Round the door opening of a control cabinet stands a raised rim that carries the door gasket. This part is the rim's top or bottom end.

- Opening: 960 mm wide, corner radius 18 mm, in a front frame 2 mm thick. The rim stands in it, against its edge. In each corner the frame's rounding stops 9 mm from the end edge; from there to 18 mm a wedge, at most 2.4 mm wide, is open beside the rim.
- Two straight side strips, 2 mm thick, continue the rim. Their outer faces are 960 mm apart, and they start 36 mm from the opening's end edge.
- Gasket: pushed onto a 2 mm edge, which it grips 14 mm deep. Its bulb stands 12.5 mm beyond that edge.
- The shut door's inner face is 34 mm in front of the body and must squeeze the bulb by 2.5 mm.
- The gasket runs round the corners in one length.
- Oil mist and grinding dust outside; IP54.
- Two per cabinet, 300 a year.

The height of the rim decides how hard the gasket is squeezed. The door stops 34 mm from the body, and the squeezed bulb takes 12.5 − 2.5 = 10 mm of that, so the rim's edge stands 24 mm out. The gasket grips 14 mm of it, and 10 mm stay free behind. The strip is 26 mm wide, because its last 2 mm lie in the thickness of the frame.

It is laser cut from 2 mm DC01, the thickness the gasket clips onto, and coated with the welded body.

The corners are rolled to 18 mm outside, so the strip follows the opening and the gasket can follow it without a joint. It lies against the frame except at the wedge in each corner, 9 mm long and up to 2.4 mm wide. The weld must fill that wedge, or oil mist gets past the gasket into the cabinet. Each leg is 36 mm long, which leaves 18 mm of straight metal after the bend. The joints to the side strips therefore lie where the gasket runs straight.

The part in FreeCAD (millimetres):

```python
"""Rim end."""

import math
import FreeCAD as App
import Part
from FreeCAD import Vector

SHEET = 2
OPENING_W = 960
OPENING_R = 18
RIM_HEIGHT = 24

a, leg = OPENING_W / 2, 2 * OPENING_R


def bent_line(r):
    """Edges of one face of the bent sheet, from left to right, with radius r at both bends."""
    x, z = a - OPENING_R, OPENING_R  # bend centre
    d = r * math.sqrt(0.5)

    def point(px, pz):
        return Vector(px, -RIM_HEIGHT, pz)

    return [
        Part.LineSegment(point(-x - r, leg), point(-x - r, z)).toShape(),
        Part.Arc(point(-x - r, z), point(-x - d, z - d), point(-x, z - r)).toShape(),
        Part.LineSegment(point(-x, z - r), point(x, z - r)).toShape(),
        Part.Arc(point(x, z - r), point(x + d, z - d), point(x + r, z)).toShape(),
        Part.LineSegment(point(x + r, z), point(x + r, leg)).toShape(),
    ]


left_end, right_end = [
    Part.makeLine(Vector(s * a, -RIM_HEIGHT, leg), Vector(s * (a - SHEET), -RIM_HEIGHT, leg))
    for s in (-1, 1)
]
outer, inner = bent_line(OPENING_R), bent_line(OPENING_R - SHEET)
profile = Part.Face(Part.Wire(outer + [right_end] + inner[::-1] + [left_end]))
rim = profile.extrude(Vector(0, RIM_HEIGHT + SHEET, 0))

result = rim
Part.show(result)
```
